Two optical sensors look straight down behind a cleaning robot's drive axle and stop it before it backs over a stair. Each needs a holder on a rear post of the steel frame. We need 600 holders a year.

Datum: the middle of the post's rear face, which is 30 wide with corners rounded by 3.

- Sensor: threaded body M18 × 1, 26 long above its flange, axis vertical, in the post's middle plane and 15 to 20 behind its face.
- Its flange, 24 in diameter, seats from below at 272 above the floor. Its nut, 24 across flats, is tightened from above and must turn clear of the post.
- Sensor mass 20 g; a hand or hose may lean on it with 100 N during service.
- Wet surroundings with detergent.

The holder is a small shelf: a 28 × 32 plate of 4 mm S235, laser-cut, welded to the post by its square end and powder coated with the frame.

The 18.5 hole sits in the middle, 16 behind the post. The nut measures 27.7 over its corners, so it turns with 2 mm to spare at the post, and the 28 width just covers it. A 3 mm fillet across the top would catch those corners. The plate is therefore welded along its whole underside, where the flange stands 4 off the post, and on top only over the outer 5 at each side, where the nut stays 5 off. Between these, a slit 18 long stays open on top. Powder does not reach into it, and water with detergent would stand there and rust the steel, so it is filled with polyurethane sealant after coating, wiped flush to leave the nut free. The two free corners are rounded by 8, since hands work near them.

The thin places are the strips beside the hole, 4.75 each. The 100 N strain them most when they push the top of the sensor's body forward or back, 24 above the middle of the plate's thickness. They would then see 2,400 / (9.5 × 4² / 6) = 95 MPa, well below the steel's yield of 235. There is no bend and no thread, so the laser makes the whole shape.

The model, in FreeCAD:

```python
"""Cliff tab. The origin is the hole's middle on the plate's underside, 16 behind the post's rear face; y points forward to the post, z up."""

import FreeCAD as App
import Part
from FreeCAD import Vector

PLATE_T = 4
SONAR_D = 18
CLIFF_TAB = (28, 32)  # on each rear post

half, reach = CLIFF_TAB[0] / 2, CLIFF_TAB[1] / 2
tab = Part.makeBox(CLIFF_TAB[0], CLIFF_TAB[1], PLATE_T, Vector(-half, -reach, 0))
rear_corners = [
    e for e in tab.Edges
    if abs(e.CenterOfMass.z - PLATE_T / 2) < 1e-6 and e.CenterOfMass.y < 0
]
tab = tab.makeFillet(8, rear_corners)
tab = tab.cut(Part.makeCylinder((SONAR_D + 0.5) / 2, PLATE_T + 2, Vector(0, 0, -1)))

result = tab
Part.show(result)
```
